- Links a steering arm to a drag link in a model truck; used outdoors, 100,000 a year.
- Datum: the arm's underside, z up, on this part's axis; mm.
- Arm: glass-filled nylon, 8.8 wide and 7.4 thick here; it can be drilled and tapped right through. Its top is out of reach once it's fitted.
- Link's eye: snaps on a 4.8 ball centred at z −5.2. It is 4.2 thick and 8.1 across, with a 4.65 opening above the ball, and must tilt 15° every way.
- A fixed tab passes below at z −8.5.
- Sideways load at the ball: 12 N in normal steering with the arm square to the link, 35 N in a wheel strike at full lock.

The ball hangs 5.2 below a plastic arm, so the side load tries to lever the stud out. A flange 7.4 across answers that: in a strike the thread is pulled with only about 35 × 5.2 / 3.7 = 49 N. An M2.5 thread, 5.7 long, holds this in nylon.

Under the flange a 5 mm collar ends at z −1.6, and a short cone leads to a 3 mm neck. With the eye tilted 15°, its rim comes up to z −2.1 and the neck still clears the opening. At the top of the neck, 35 N × 3.2 mm over 2.65 mm³ is 42 MPa, easy for mild steel.

The key has to come from below, so the ball is cut flat 1.8 under its centre and takes a 2 mm hexagon socket, 1.8 deep. That end stays 1.5 above the tab.

Heading forms flange, collar and socket with little waste, and the thread is rolled. Only neck and ball are turned, since the neck is undercut and the link runs on the ball. Nickel plating keeps off rust.

The part in FreeCAD (millimetres):

```python
"""Ball stud."""

import math
import FreeCAD as App
import Part
from FreeCAD import Vector

LEAD_IN = 0.3  # chamfer at the thread's tip
BALL_D, BALL_DROP, BALL_END = 4.8, 5.2, 1.8
STUD_FLANGE_D, STUD_FLANGE_T, STUD_COLLAR_D, STUD_COLLAR_Z, STUD_NECK_D, STUD_CONE = 7.4, 0.5, 5, 1.6, 3, 0.4
STUD_THREAD, STUD_PITCH, STUD_THREAD_L, STUD_SOCKET_AF, STUD_SOCKET_DEPTH = 2.5, 0.45, 5.7, 2, 1.8
STUD_BLANK_D, STUD_RUN_OUT = STUD_THREAD - 0.65 * STUD_PITCH, 1.5 * STUD_PITCH  # under the rolled thread

r, neck, collar, flange = BALL_D / 2, STUD_NECK_D / 2, STUD_COLLAR_D / 2, STUD_FLANGE_D / 2
end = -BALL_DROP - BALL_END

points = [Vector(x, 0, z) for x, z in [
    (math.sqrt(r**2 - BALL_END**2), end), (0, end), (0, STUD_THREAD_L), (STUD_THREAD / 2 - LEAD_IN, STUD_THREAD_L),
    (STUD_THREAD / 2, STUD_THREAD_L - LEAD_IN), (STUD_THREAD / 2, STUD_RUN_OUT), (STUD_BLANK_D / 2, STUD_PITCH), (STUD_BLANK_D / 2, 0),
    (flange, 0), (flange, -STUD_FLANGE_T), (collar, -STUD_FLANGE_T), (collar, -STUD_COLLAR_Z), (neck + STUD_CONE, -STUD_COLLAR_Z),
    (neck, -STUD_COLLAR_Z - STUD_CONE), (neck, math.sqrt(r**2 - neck**2) - BALL_DROP),
]]
ball = Part.Arc(points[-1], Vector(r, 0, -BALL_DROP), points[0]).toShape()
profile = Part.Face(Part.Wire(Part.makePolygon(points).Edges + [ball]))
stud = profile.revolve(Vector(0, 0, 0), Vector(0, 0, 1), 360)

# for a 2 mm hexagon key
socket_r = STUD_SOCKET_AF / 2 / math.cos(math.pi / 6)
corners = [Vector(socket_r * math.cos(i * math.pi / 3), socket_r * math.sin(i * math.pi / 3), end) for i in range(6)]
socket = Part.Face(Part.makePolygon(corners + corners[:1])).extrude(Vector(0, 0, STUD_SOCKET_DEPTH))

result = stud.cut(socket)
Part.show(result)
```
